Two orders may share one cargo level of a delivery robot, so a wall must stand between them, and staff must be able to lift it out by hand. Distances run forward from the level's back wall; heights from the floor at the front.

- Floor: level ahead of 272; behind that it rises at 0.75° toward the back. The ceiling falls at the same angle, from 285. Both meet the back wall in a 9 mm radius.
- Guide ribs that stand out 6 mm, with a 4.6 mm gap: on the back wall from height 20 to 265, and on the floor from 284 to 384.
- A stop 5 high has its near face at 390. The wall is lifted over it and drawn out forward.
- Load: 10 kg of goods leaning on it on a 1:12 side slope, 8 N.
- Wiped clean daily.
- 4,000 a year.

Nothing here needs more than a flat sheet, so it is routed from 4 mm ABS sheet, with no mould to pay for. A laser would melt the edges, and ABS gives off toxic fumes under it. In the 4.6 mm guides that leaves 0.3 mm a side, loose enough to lift with one hand. The guides hold two edges against the 8 N.

It reaches from 1 to 389 mm, just short of the back wall and the stop. The lower edge follows the floor's 0.75° rise, so no gap opens for small things to slip through. The top is at 279 and slopes down toward the back with the ceiling. That leaves 6 mm over it: 5 to clear the stop and 1 to spare.

A 20 × 70 mm window near the front edge takes the fingers. The rear corners have a 12 mm radius and the upper front corner 8 mm.

The part in build123d (millimetres):

```python
"""Divider. Lies flat: x runs forward, with the level's back wall at x = -167; y is the height from the floor at the front."""

import math
from build123d import *

WALL = 3
WAY_R = 5
SILL_LIP_H = 5
LINER_H = 285
LINER_BACK = -170
LINER_MOUTH = 102
LINER_DRAFT = 0.75
DIVIDER_T = 4
DIVIDER_FRONT = 222
DIVIDER_LIFT = SILL_LIP_H


def tan(degrees):
    return math.tan(math.radians(degrees))


def outline(corners):
    """A face from corners (x, y) or (x, y, radius)."""
    face = Face(Wire.make_polygon([c[:2] for c in corners]))
    if face.normal_at().Z < 0:
        return outline(corners[::-1])
    for x, y, radius in (c for c in corners if len(c) == 3):
        face = face.fillet_2d(radius, [face.vertices().sort_by_distance((x, y, 0))[0]])
    return face


def window(x, y, length, width, radius=WAY_R):
    with Locations((x, y)):
        RectangleRounded(length, width, radius, mode=Mode.SUBTRACT)


back = LINER_BACK + WALL + 1
rise = (LINER_MOUTH + WALL - back) * tan(LINER_DRAFT)
top = LINER_H - DIVIDER_LIFT - 1
with BuildPart() as divider:
    with BuildSketch():
        add(outline([(back, rise, 12), (LINER_MOUTH + WALL, 0), (DIVIDER_FRONT, 0, 1), (DIVIDER_FRONT, top, 8), (LINER_MOUTH + WALL, top), (back, top - rise, 12)]))
        window(DIVIDER_FRONT - 25, LINER_H / 2, 20, 70, 9)  # finger grip
    extrude(amount=DIVIDER_T)

result = divider.part
```
